A brush head on a washing robot rests on two stops, and these set how deep its bristles reach. Design the pin of one stop. It stands on a block whose face is the datum; a reamed 10 mm hole goes 8 mm down through block and guard plate, with an M6 thread behind for a countersunk screw. The pin carries a polyurethane tube, 14 mm bore and 14 mm long, and must keep it on.

The head's tail presses sideways on the tube from 2 to 6 mm above the face, with about 150 N at rest and an estimated 2.5 kN if the head is dropped. The crew must be able to shift the contact by 1 mm up or down without taking anything off. Outdoors and wet; 400 a year.

Turning an eccentric is the simplest way to shift the contact with everything in place. The 14 mm body stands 1 mm off the axis of its spigot, so half a turn moves the tube by 2 mm in all. The M6 hole is on the spigot's axis, and its screw stays in line with the thread as the pin turns, then clamps it.

The spigot, 9.95 mm across and 7.5 mm long, takes the side load, so the screw doesn't. With its 6.6 mm bore it has 43.5 mm² of metal: a dropped head shears it with 2,500 / 43.5 = 57 MPa, and bends it with about 130 MPa. Stainless 304 stands that, and the wet.

A 20 mm head, 3 mm thick, keeps the tube on and is knurled for the fingers. The pin is turned; the spigot is then milled off-axis, and the hole drilled and countersunk in a jig.

The part in CadQuery (millimetres):

```python
"""Stop pin. Turned by its knurled head to set the brush's depth, and clamped by its screw. Its eccentric spigot sits in block and guard, and takes the shear. The knurl isn't drawn."""

import cadquery as cq

GUARD_T = 4
STOP_THROW, STOP_PIN_D = 1, 14  # the body stands 1 off the spigot's axis: a quarter turn either way from mid travel shifts the contact by 1
STOP_HEAD = (20, 3)
STOP_PIN_L = 14
STOP_BLOCK_T = 4
STOP_SPIGOT = 10
STOP_PLAY = 0.05
CLEAR = {3: 3.4, 4: 4.5, 5: 5.5, 6: 6.6, 8: 8.4}
SUNK_M6 = 13.44


def stop_pin_blank():
    head, thick = STOP_HEAD
    return (
        cq.Workplane("XY")
        .circle(STOP_PIN_D / 2)
        .extrude(STOP_PIN_L)
        .faces(">Z")
        .workplane()
        .circle(head / 2)
        .extrude(thick)
        .faces(">Z")
        .edges()
        .chamfer(0.5)
    )


foot = 0.5 - STOP_BLOCK_T - GUARD_T
spigot = (
    cq.Workplane("XY", origin=(STOP_THROW, 0, 0))
    .circle((STOP_SPIGOT - STOP_PLAY) / 2)
    .extrude(foot)
)

result = (
    stop_pin_blank()
    .union(spigot)
    .faces(">Z")
    .workplane(origin=(STOP_THROW, 0, 0))
    .cskHole(CLEAR[6], SUNK_M6, 90)
)
```
